Second-stage rotor for an oil-sealed vane vacuum pump, mounted on a through shaft.

- Chamber: bore 96 mm, 30 mm long, between flat iron plates. The shaft axis lies 6 mm above the bore's centre. The rotor nearly touches the top: 0.05 mm, sealed by oil. Total end play is 0.06 mm.
- Shaft: 19.97 mm. The rotor must find its own place endways between the plates.
- Key: 6 × 6 × 20 mm with round ends, standing 2.5 mm out of the shaft, at 90° to the vanes.
- Vanes: two, opposite each other, 7.9 mm thick and 25 mm high, moving 12 mm in and out once a turn.
- One spring, 4.7 mm across, pushes both vanes apart through a cross hole in the shaft at the rotor's mid-length.
- 1,450 rpm, continuous, oil at 70 to 80 °C. Starting torque is at most 12.5 N m.
- 3,000 a year.

Two vanes rub in this rotor 24 times a second, so its slots need a hard surface. I turn it from 42CrMo4 bar, mill the slots, then nitride and grind it.

- **Outside.** The bore's top is 48 − 6 = 42 mm from the shaft axis. A diameter of 83.9 mm leaves the 0.05 mm gap, and a length of 29.94 mm leaves the end play.
- **Slots.** They are 8 mm wide, for 0.1 mm of play, and run out at both ends, so a cutter and a grinding wheel can pass straight through. Their floors lie 16 mm from the axis, 1 mm below a fully retracted vane. At full lift 13 mm of vane stays guided.
- **Bore.** At 19.98 mm it slides on the shaft, and the plates locate the rotor. About 6 mm of steel remains between bore and slot floor.
- **Keyway.** If the whole 12.5 N m passed here, the key would press with 1,250 N on 14 × 2.5 mm, or 36 MPa.
- **Spring.** A 5 mm cross hole joins the two slots.

The model, in build123d:

```python
"""Second rotor."""

import math
from build123d import *

ROTOR_D = 84
SEAL_GAP = 0.05
END_PLAY = 0.06
JOURNAL = 20
SHAFT_D = JOURNAL - 0.03
LENGTH, BORE = {1: 95, 2: 30}, {1: 100, 2: 96}  # the stages sweep 360 and 83 cm3 a turn
ROTOR_BORE = SHAFT_D + 0.01
VANE_T = 8
VANE_H = {1: 30, 2: 25}
SPRING_HOLE = 5
SLOT_FLOOR = {n: ROTOR_D / 2 - VANE_H[n] - 1 for n in BORE}
KEYS = {6: (20, 3.5, 2.8), 2: (8, 1.2, 1)}  # DIN 6885 width: length, depth in the shaft, depth in the hub
DOWN = (Align.CENTER, Align.CENTER, Align.MAX)


def on_side(points, x):
    return [Pos(x, y, z) * Rot(0, math.copysign(90, x), 0) for y, z in points]


def holes(places, d, depth):
    with Locations(*places):
        Cylinder(d / 2, depth, align=DOWN, mode=Mode.SUBTRACT)


def rotor_body(stage):
    with BuildPart(mode=Mode.PRIVATE) as body:
        Cylinder(ROTOR_D / 2 - SEAL_GAP, LENGTH[stage] - END_PLAY)
        with PolarLocations(SLOT_FLOOR[stage], 2):
            Box(ROTOR_D, VANE_T, LENGTH[stage], align=(Align.MIN, Align.CENTER, Align.CENTER), mode=Mode.SUBTRACT)
    return body.part


def keyway(width, bore, length):
    Box(width, bore / 2 + KEYS[width][2], 2 * length, align=(Align.CENTER, Align.MIN, Align.CENTER), mode=Mode.SUBTRACT)


with BuildPart() as rotor:
    add(rotor_body(2))
    Hole(ROTOR_BORE / 2)
    keyway(6, JOURNAL, LENGTH[2])
    holes(on_side([(0, 0)], 20), SPRING_HOLE, 40)

result = rotor.part
```
